Fixed stub on which an awning roller turns. One design serves both ends: 60,000 a year.

Datum: the face that seats on the end cap; distances run inward along the axis.
- Cap: two 18.5 mm sockets, 26 mm above and below the axis, at least 9 mm deep. A 14.3 mm washer, centred 38.4 mm forward, clamps whatever lies under it, 3 mm inward of the datum.
- Roller bearing: from 3.8 to 57 mm, with a bore that tapers 0.5 degrees a side, from 26.1 mm to 25.2 mm at the inner end.
- Centre rod: 17.46 mm diameter, entering from the inner end to 47 mm; a 5 mm pin at 61.5 mm passes 6.3 N m. At the other end of the roller a longer pin in the same hole retains the bearing.
- From outside, a 3/8 in (9.53 mm) square drive winds the roller's spring.
- At 20 mm, a 4.76 mm lock pin passes through, fore and aft.
- Radial load 130 N. Damp, salty air.

A journal, a plate, two lugs and a square socket in one piece, 60,000 times a year, suit a zinc pressure die casting. It is tumbled afterwards.

The torque leaves through two hollow lugs of 18 mm diameter, 52 mm apart: 6.3 / 0.052 = 121 N each. A tab on the 3 mm plate reaches 33.3 mm forward, 2 mm under the washer, and keeps the lugs seated.

The journal starts at 25.4 mm and tapers 0.5 degrees for the die. At the cross pin its wall is 3.3 mm, so 300 N a side on 5 × 3.3 mm gives about 18 MPa.

The square socket is 14 mm deep, and 9.7 mm wide at its floor and 10.2 mm at its mouth. Its wall, 1.8 mm at the floor and 1.3 mm at the mouth, is cored out on all four sides, which avoids a thick lump of metal.

The rod's 17.9 mm seat is cored, then drilled to size with a countersunk mouth. Two 5 mm cross holes are drilled too.

The part in CadQuery (millimetres):

```python
"""Spindle. x runs outward along the axis, with the face that seats on the cap at x = 12; forward is -y and up is +z."""

from math import radians, tan
import cadquery as cq

ORIGIN = (0, 0)
EDGE_R = 0.3  # fillets at the roots and on the socket's floor
SEAT_X = 12
PLATE_T, PLATE_D, HUB_D, SPINDLE_T, TAB_W, TAB_R = 3, 34, 28, 2.2, 18, 33.3
PLATE_X = SEAT_X - PLATE_T
LUG_D, LUG_R, LUG_H = 18, 26, 9
JOURNAL_D, JOURNAL_END, JOURNAL_DRAFT = 25.4, -63, 0.5
DRIVE, DRIVE_DEPTH, DRIVE_WALL = 9.7, 14, 1.8  # socket for a 3/8 in square drive
LOCK_D = 5
LOCK_X = -8
SOCKET_D, SOCKET_DEPTH, SOCKET_MOUTH = 25.4 * 45 / 64, 29, 21  # drilled for the plated rod, and countersunk to lead it in
PIN_D = 5
PIN_X = -49.5


def peg(centre, diameter, start, end, draft=0.0):
    """A round feature along x, which widens by its draft from start to end."""
    length = abs(end - start)
    foot, along = cq.Vector(start, *centre), cq.Vector(end - start, 0, 0)
    if draft:
        return cq.Solid.makeCone(diameter / 2, diameter / 2 + length * tan(radians(draft)), length, foot, along)
    return cq.Solid.makeCylinder(diameter / 2, length, foot, along)


drilled = True

top, drive, floor = SEAT_X + LUG_H, SEAT_X - DRIVE_DEPTH, JOURNAL_END + SOCKET_DEPTH

# arms for the two lugs
arms = (
    cq.Workplane("YZ", origin=(PLATE_X, 0, 0))
    .slot2D(2 * LUG_R + LUG_D + 2 * SPINDLE_T, LUG_D + 2 * SPINDLE_T, 90)
    .extrude(PLATE_T, taper=2)
)
# tab under the fender washer
tab = (
    cq.Workplane("YZ", origin=(PLATE_X, -TAB_R / 2, 0))
    .placeSketch(cq.Sketch().rect(TAB_R, TAB_W).vertices().fillet(2))
    .extrude(PLATE_T, taper=2)
)
spindle = cq.Workplane(obj=peg(ORIGIN, PLATE_D, PLATE_X, SEAT_X, -2)).union(arms).union(tab)

for centre, diameter in ((ORIGIN, HUB_D), ((0, LUG_R), LUG_D), ((0, -LUG_R), LUG_D)):
    spindle = spindle.union(peg(centre, diameter, SEAT_X, top, -1))
    spindle = spindle.cut(peg(centre, diameter - 2 * SPINDLE_T, top, SEAT_X, -2))
spindle = spindle.union(peg(ORIGIN, JOURNAL_D, PLATE_X, JOURNAL_END, -JOURNAL_DRAFT))

# the square socket, cored out all round; drawn with its diagonal ribs along the axes
socket = (
    cq.Sketch()
    .circle(JOURNAL_D / 2 - 2.5)
    .rect(DRIVE + 2 * DRIVE_WALL, DRIVE + 2 * DRIVE_WALL, angle=45, mode="s")
    .rect(JOURNAL_D, PLATE_T, mode="s")
    .rect(PLATE_T, JOURNAL_D, mode="s")
    .rect(DRIVE, DRIVE, angle=45)
    .vertices()
    .fillet(0.5)
)
spindle = spindle.cut(
    cq.Workplane("YZ", origin=(drive, 0, 0))
    .transformed(rotate=(0, 0, 45))
    .placeSketch(socket)
    .extrude(DRIVE_DEPTH, taper=-1)
)
spindle = spindle.cut(peg(ORIGIN, SOCKET_D - 1, JOURNAL_END, drive - PLATE_T, -1))


def is_root(edge):
    """Whole circles at the feet of the round features, and the floor of the square socket and its cores."""
    x = edge.Center().x
    if abs(x - drive) < 0.1:
        return True
    return edge.geomType() == "CIRCLE" and edge.IsClosed() and drive - PLATE_T - 1 < x < SEAT_X + 1


spindle = spindle.edges().filter(is_root).fillet(EDGE_R)

if drilled:
    spindle = (
        spindle.cut(peg(ORIGIN, SOCKET_D, JOURNAL_END, floor))
        .cut(peg(ORIGIN, SOCKET_D, floor, floor + 1, -59))
        .cut(peg(ORIGIN, SOCKET_MOUTH, JOURNAL_END, JOURNAL_END + 3, -45))
        .cut(cq.Workplane("XZ", origin=(LOCK_X, 0, 0)).circle(LOCK_D / 2).extrude(PLATE_D / 2, both=True))
        .cut(cq.Workplane("XY", origin=(PIN_X, 0, 0)).circle(PIN_D / 2).extrude(PLATE_D / 2, both=True))
    )

result = spindle
```
